The free end of a sheet roller's top roll needs a bearing that the operator can draw out by hand, without tools, to let the roll swing forward. Behind the upright's outer face lies a round seat, 34 mm across and 21 mm deep, then a way 38 mm wide; a 25 mm mouth opens the seat to the front. The roll's journal is 21.94 mm thick, from a shoulder 28 mm behind that face to 51.5 mm in front of it, where a 30 mm washer and an M6 bolt are fitted. The bearing carries 3.4 kN, must not creep out as the roll turns, has to stay on the journal when drawn, and gets oil about once a week; 600 a year.

The nose fills the 34 mm seat, so it can't leave through the 25 mm mouth, while the bare journal can. I turn and bore the sleeve from cast iron, mill the lug and paint the outside, masking the bearing faces.

The nose is 33.94 mm in diameter, with a 32 mm tip and a short taper that find the seat. A lug, 10 mm wide and 5 mm thick, stands out from the tip to a 22.5 mm radius. Facing the mouth, it slides through. Turned down 45°, it lies behind the seat and stops the sleeve creeping out.

The 22 mm bore bears over 45 mm, at 3,400 / (22 × 45) = 3.4 MPa. Beyond it a 37 mm cup clears the washer, whose face stops the sleeve after 33 mm. The body, 45 mm thick and 70 mm long, gives the hand a hold. A 3 mm hole through the nose takes oil while the sleeve is out.

The part in CadQuery (millimetres):

```python
"""Sleeve. Z runs outward from the nose's tip, which lies 26.5 mm behind the upright's outer face when the sleeve is home."""

import cadquery as cq

RUN = 0.06
EDGE = 0.5
SEAT_D = 34
SEAT_L = 21
OIL_HOLE = 3
SLEEVE_D, SLEEVE_L, SLEEVE_CUP = 45, 70, 37
SLEEVE_BORE = 22
SLEEVE_BEARING = 45
CATCH_W, CATCH_T, CATCH_R, CATCH_PLAY = 10, 5, 5, 0.5  # a bayonet lug passes the mouth and is turned down behind the seat
TIP_D = 32
TIP_L = 7
TAPER_L = 3
NOSE_L = SEAT_L + CATCH_PLAY + CATCH_T

NOSE_D, SLEEVE_END = SEAT_D - RUN, NOSE_L + SLEEVE_L
SLEEVE = [(TIP_D / 2, 0), (TIP_D / 2, TIP_L), (NOSE_D / 2, TIP_L + TAPER_L), (NOSE_D / 2, NOSE_L),
          (SLEEVE_D / 2, NOSE_L), (SLEEVE_D / 2, SLEEVE_END - EDGE), (SLEEVE_D / 2 - EDGE, SLEEVE_END)]
SLEEVE_OIL = (TIP_L + TAPER_L + NOSE_L) / 2


def catch():
    """The sleeve's tip with its lug, on +X."""
    lug = cq.Workplane("XY").box(SLEEVE_D, CATCH_W, CATCH_T, centered=(False, True, False))
    return (
        cq.Workplane("XY").circle(SLEEVE_D / 2).extrude(CATCH_T)
        .intersect(lug)
        .union(cq.Workplane("XY").circle(TIP_D / 2).extrude(CATCH_T))
        .edges("|Z").edges("<X").fillet(CATCH_R)
    )


sleeve = (
    cq.Workplane("XZ")
    .polyline([(0, 0), *SLEEVE, (0, SLEEVE_END)]).close()
    .revolve(360, (0, 0, 0), (0, 1, 0))
    .union(catch())
    .faces("<Z").workplane(origin=(0, 0, 0))
    .cskHole(SLEEVE_BORE, SLEEVE_BORE + 2 * EDGE, 90)
    .faces(">Z").workplane(origin=(0, 0, SLEEVE_END))
    .cskHole(SLEEVE_CUP, SLEEVE_CUP + 2 * EDGE, 90, depth=SLEEVE_END - SLEEVE_BEARING)
)
oil_hole = cq.Workplane("YZ", origin=(0, 0, SLEEVE_OIL)).circle(OIL_HOLE / 2).extrude(-SEAT_D)
sleeve = sleeve.cut(oil_hole)  # oiled while it is drawn out

result = sleeve
```
